- Task: the fixed journal for a caster's wheel, and the spacer that lets the axle bolt be tight while the wheel stays free.
- Datum: the axle's axis and one leg's inner face.
- Wheel: grey iron hub, 38 mm long, bore 14.00 to 14.02 mm, greased. It needs 0.1 to 0.3 mm of clearance and 0.5 to 1.5 mm of side float.
- Two loose washers, 14 mm bore and 1.5 mm thick, one at each end of the hub.
- Fork legs: 42.6 mm apart as formed; they may be sprung together by up to 1 mm. Holes 10.5 mm.
- Bolt: M10 to DIN 601, with a plain shank under the head, tightened to 15 N m, about 7,500 N.
- Load: 2,000 N at rest through the hub; 4 km/h on a 100 mm wheel.
- Damp and oil at times; 50,000 a year.

Length is what matters most: 38 + 2 × 1.5 + 1 = 42 mm. The bolt then clamps legs and sleeve solid, and the wheel keeps 1 mm of float however hard the nut is turned. The legs close by 0.6 mm, within what they allow.

The outside is 13.85 mm, which puts the running clearance of 0.15 mm on the sleeve and leaves the hub a standard reamed bore. The 10.2 mm bore slides over a bolt with a 10 mm shank. DIN 601 allows the shank up to 10.58 mm, which would enter neither the sleeve nor the legs' 10.5 mm holes, so the bolts must be ordered with a shank of 10.0 mm at most.

S355 tube is strong enough. The clamp force on the ring of contact with a leg, about 51 mm², is 7,500 / 51 = 147 MPa. With the load spread over the hub, bending is 1,000 × (21 − 9.5) / 184 = 62 MPa.

Drawn tube is turned, parted off and faced at both ends, so that the legs seat squarely. Outer edges get a 0.3 mm chamfer to enter the hub, and zinc plating resists rust.

CAD program (CadQuery, mm):

```python
"""Axle sleeve. Z is the axle's axis; the origin is at mid-length, so the legs' inner faces are at Z = -21 and 21."""

import cadquery as cq

HUB_L = 38
BORE_D = 14
WASHER_T = 1.5
SLEEVE_D, SLEEVE_BORE, SIDE_FLOAT, CHAMFER = BORE_D - 0.15, 10.2, 1, 0.3
SLEEVE_L = HUB_L + 2 * WASHER_T + SIDE_FLOAT

sleeve = (
    cq.Workplane("XY")
    .cylinder(SLEEVE_L, SLEEVE_D / 2)
    .edges("%CIRCLE")
    .chamfer(CHAMFER)
    .faces(">Z")
    .workplane(origin=(0, 0, 0))
    .hole(SLEEVE_BORE)
)

result = sleeve
```
